If a crane fork overruns, its rail hits a plunger that squeezes a rubber spring. Design the holder that guides the plunger and backs the spring.

Datum: the plunger's axis, horizontal and parallel to the fork's travel. The upright face of a 10 mm stainless base plate lies 16 mm to one side of it. The plunger's stem is 10 mm in diameter and slides 12 mm through the holder. The spring is 25 mm in diameter with a 10.5 mm bore, and sits on the stem against the holder's end. The rail's underside passes 16 mm above the axis.

The blow is 3.5 kN, parallel to the axis but about 11 mm above it, because a stop under the rail catches only the top of the plunger's 28 mm head. It must not shift the holder on the plate. Only the outer side is accessible once the gears are in. Expect damp air. There are two per fork, 240 a year.

The 3.5 kN acts up to 16 mm off the plate, so it both slides the holder and tries to tip it off. I give those two jobs to different fasteners.

Two 5 mm dowels, pressed 24 mm apart into the mounting face, take the sliding force, 1,750 N each. They sit 3 mm above the axis, so the blow passes 8 mm over them and also twists the holder on the plate: 3,500 x 8 / 24 = 1,170 N up or down on each. The two loads at right angles make 2,100 N, and 2,100 / 19.6 = 107 MPa in shear. Two M5 screws from outside hold against tipping. The more heavily loaded one sees about 1.8 kN. Their heads are sunk in counterbores.

The body is a 304 block, 36 mm long, 26 mm high and 24 mm deep, milled from bar. Its top lies 9 mm above the axis, 7 mm under the rail. The spring overhangs the block a little at the top and outside, but most of its end is backed.

The stem's bore is 10.2 mm and runs the full 36 mm, so the plunger stays straight when it's hit.

The model, in CadQuery:

```python
"""Base stop. Its face on the base plate lies at x = 0, the buffer's axis at z = 0."""

import cadquery as cq

CLEAR = {3: 3.4, 4: 4.5, 5: 5.5, 6: 6.6, 8: 9}
COUNTERBORE = {4: (8, 4.5), 5: (10, 5.5), 6: (11, 6.5)}  # diameter, depth
LEAD_IN = 0.5


def pair(middle, spacing):
    return [middle - spacing / 2, middle + spacing / 2]


DOWEL_D = 5
DOWEL_DEEP = 9
SLEEVE_PLAY = 0.2
TIGHT_SEAT = 0.02  # under size: P7 round a dowel
BUFFER_OUT = 16
STEM_D = 10
BASE_STOP_L, BASE_STOP_T, BASE_STOP_SPAN = 36, 24, (-17, 9)  # below and above the buffer's axis
BASE_STOP_SCREWS, BASE_STOP_DOWELS = [(y, -11) for y in pair(0, 22)], [(y, 3) for y in pair(0, 24)]


def seat(places, d, depth, lead=LEAD_IN):
    """A fitting bore with its lead-in."""
    return places.cskHole(d, d + 2 * lead, 90, depth)


def counterbored(places, m, depth):
    return places.cboreHole(CLEAR[m], *COUNTERBORE[m], depth)


stop = cq.Workplane("XY", origin=(-BASE_STOP_T, 0, BASE_STOP_SPAN[0])).box(
    BASE_STOP_T, BASE_STOP_L, BASE_STOP_SPAN[1] - BASE_STOP_SPAN[0], centered=(False, True, False)
)

buffer_side = cq.Workplane("XZ", origin=(0, -BASE_STOP_L / 2, 0))
stop = seat(
    stop.copyWorkplane(buffer_side).pushPoints([(-BUFFER_OUT, 0)]),
    STEM_D + SLEEVE_PLAY,
    BASE_STOP_L,
)

screw_side = cq.Workplane("ZY", origin=(-BASE_STOP_T, 0, 0))
stop = counterbored(
    stop.copyWorkplane(screw_side).pushPoints([(z, y) for y, z in BASE_STOP_SCREWS]),
    5,
    BASE_STOP_T,
)

plate_side = cq.Workplane("YZ")
stop = seat(
    stop.copyWorkplane(plate_side).pushPoints(BASE_STOP_DOWELS),
    DOWEL_D - TIGHT_SEAT,
    DOWEL_DEEP,
)

result = stop
```
